An Arduino 101 controller, 68.6 x 53.3 x 1.6 mm, rides loose on the floor of a small wooden rover and needs a tray that protects its underside. From the board's middle, with x toward the ports, its 3.2 mm holes are at (-31.75, 19.05), (-31.75, -8.89), (19.05, -24.13) and (20.32, 24.13). A USB socket 12 mm wide at y = -11.4 and a barrel jack 9 mm wide at y = 19.05 stand on the board at its +x edge; both must stay reachable. Solder joints underneath need 3 mm of air. The board is held by 2.2 x 6.5 mm tapping screws and is taken out now and then. There is room for 100 x 79 mm on the floor. Ten trays are wanted each year, for dry indoor use.

Ten trays a year can't pay for a mould, so this one is sintered in PA12, lying on its floor. The nylon is tough enough for screws that form their own thread.

Four posts, 5 mm thick and 5.5 mm high, carry the board. Over a 1.6 mm floor they leave 3.9 mm for the solder joints. Their 1.7 mm pilot holes go right through, and each screw gets 4.9 mm of thread.

The tray is 75 x 56.6 mm outside. Its 1.3 mm side walls leave 0.3 mm beside the board, and there is 0.7 mm at each end. The rim is 11 mm high, which covers the board's edge, and steps down to 9 mm toward the ports. There two gates, 0.8 mm wider than the sockets on each side, are cut down to the board's underside, so the board drops straight in with its ports in place. Two 3 mm notches in the opposite end let a small blade lift it out. Cut only as deep as the gates, they would stop level with the board's underside and leave a blade no way under it, so they go 2 mm deeper, to 3.5 mm above the tray's underside. They are at y = 12 and y = -16, 3 mm clear of the two posts at that end, which would otherwise block the blade. At y = -16 the board's edge is set back 2.5 mm, so the blade goes in that much further there.

The model, in FreeCAD:

```python
"""Board base."""

import FreeCAD as App
import Part
from FreeCAD import Vector

TAPPER_PILOT = 1.7
BOARD_L = 68.58
BOARD_W = 53.34


def uno(x, y):
    """A place on the Arduino Uno R3 standard outline, measured from the board's middle with x toward the ports."""
    return BOARD_L / 2 - x, BOARD_W / 2 - y


BOARD_HOLES = [uno(66.04, 7.62), uno(66.04, 35.56), uno(15.24, 50.8), uno(13.97, 2.54)]
BOARD_R = 1
BASE_L, BASE_W, BASE_H, BASE_X, BASE_R, BASE_FLOOR, BASE_WALL = 75, 56.6, 11, 1, 2, 1.6, 1.3
BASE_STEP_X, BASE_STEP, BASE_GROOVE_Z, BASE_GROOVE, BASE_NOTCH = 20, 2, 6, (1, 0.4), 3
BASE_NOTCH_YS, BASE_NOTCH_DROP, BASE_LATCH, BASE_LATCH_Z = (12, -16), 2, 2.5, 4.5
BOARD_ROOM, PORT_ROOM, GATE_L = 0.7, 0.8, 8
POST_D, POST_H = 5, 5.5
USB_AT = uno(1.8, 38.1)
USB_SIZE = (16.2, 12, 11)
JACK_AT = uno(4.8, 7.62)
JACK_SIZE = (13.4, 9, 11)


def rod(d, start, end, at=((0, 0),)):
    """Round bosses or bores between two levels."""
    return [Part.makeCylinder(d / 2, end - start, Vector(x, y, start)) for x, y in at]


def block(length, width, height, x, y, z):
    """A box centred on x and y, standing on z."""
    return Part.makeBox(length, width, height, Vector(x - length / 2, y - width / 2, z))


def rounded_block(length, width, height, r, x, y, z):
    """A block with rounded upright edges."""
    box = block(length, width, height, x, y, z)
    return box.makeFillet(r, [e for e in box.Edges if e.BoundBox.ZLength > height / 2])


tail = BASE_X + BASE_L / 2
base = rounded_block(BASE_L, BASE_W, BASE_H, BASE_R, BASE_X, 0, 0)
base = base.cut(rounded_block(BOARD_L + 2 * BOARD_ROOM, BASE_W - 2 * BASE_WALL, BASE_H, BOARD_R, 0, 0, BASE_FLOOR))
base = base.fuse(rod(POST_D, 0, POST_H, BOARD_HOLES)).removeSplitter()
base = base.cut(rod(TAPPER_PILOT, 0, POST_H, BOARD_HOLES))

# the rim steps down at the ports' end
base = base.cut(block(BASE_L, 2 * BASE_W, BASE_STEP, BASE_STEP_X + BASE_L / 2, 0, BASE_H - BASE_STEP))

# gates for both ports
base = base.cut([
    block(GATE_L, size[1] + 2 * PORT_ROOM, BASE_H, tail, y, POST_H)
    for (_, y), size in ((USB_AT, USB_SIZE), (JACK_AT, JACK_SIZE))
])

# notches to lift the board by: clear of the posts, with room for a blade under the board
base = base.cut([
    block(GATE_L / 2, BASE_NOTCH, BASE_H, tail - BASE_L, y, POST_H - BASE_NOTCH_DROP)
    for y in BASE_NOTCH_YS
])

for s in (-1, 1):
    base = base.cut(block(BASE_L, 2 * BASE_GROOVE[1], BASE_GROOVE[0],
                          BASE_X, s * BASE_W / 2, BASE_GROOVE_Z - BASE_GROOVE[0] / 2))

for s in (-1, 1):  # a recess in each corner at the ports' end
    base = base.cut(block(2 * BASE_LATCH, BASE_LATCH, BASE_LATCH,
                          tail, s * BASE_W / 2, BASE_LATCH_Z - BASE_LATCH / 2))

result = base.removeSplitter()
Part.show(result)
```
